The boom of a play excavator swings on a ground steel pin of 19.94 mm. It needs a plain bearing at each end of its steel hub, 80 a year in all.

The hub is 121 mm long, with a 25 H7 bore right through. Grease comes out of a 3 mm cross hole in the pin, centred 30.5 mm from one end face of the hub, and must reach both bearings from the space between them. Nothing may stand out of the hub's ends: the tower's cheeks are 0.5 mm away.

The boom swings through 56° at about 7°/s. The pin carries 2 kN, shared by both bearings, and slewing adds 270 Nm across the hub. Sand and rain are about, and greasing will sometimes be forgotten.

Slow swinging under load, with grease that may come late, suits phosphor bronze on a steel pin. The bush is turned from bar.

It is 30 mm long. That ends it 0.5 mm short of the grease hole's middle, so more than half of the hole opens into the space between the two bushes. Their middles are then 91 mm apart, and slewing puts 270 / 0.091 = 2,970 N on each. With 1 kN from the boom that is at most 4 kN, or 4,000 / (20 x 30) = 6.7 MPa, which is light for bronze.

The outside is 25.06 mm, a press fit that needs no screw or collar and leaves the end flush. Pressing closes the bore by about 0.04, so it is turned to 20.04 and ends near 20.00, with 0.06 of play on the pin. All four edges have 0.5 mm chamfers, to start the press and lead the pin in.

The model, in build123d:

```python
"""Foot bush."""

from collections import namedtuple
from build123d import *

PRESS = 0.06
CLOSE_IN = 0.04  # a bush is bored over size by what pressing closes it
Pivot = namedtuple("Pivot", "pin seat bush boss length")
FOOT = Pivot(20, 25, 30, 45, 121)


def outline(corners):
    with BuildSketch() as face:
        Polygon(*[c[:2] for c in corners], align=None)
        for x, y, radius in [c for c in corners if len(c) > 2 and c[2]]:
            fillet(face.vertices().sort_by_distance((x, y, 0))[0], radius)
    return face.sketch


def ring_line(bore, outside, length, lead=0.5):
    """Half section of a ring with all four edges broken."""
    a, b = bore / 2, outside / 2
    return [(a + lead, 0), (b - lead, 0), (b, lead), (b, length - lead), (b - lead, length), (a + lead, length), (a, length - lead), (a, lead)]


pivot = FOOT

with BuildPart() as sleeve:
    revolve(Plane.XZ * outline(ring_line(pivot.pin + CLOSE_IN, pivot.seat + PRESS, pivot.bush)), Axis.Z)

result = sleeve.part
```
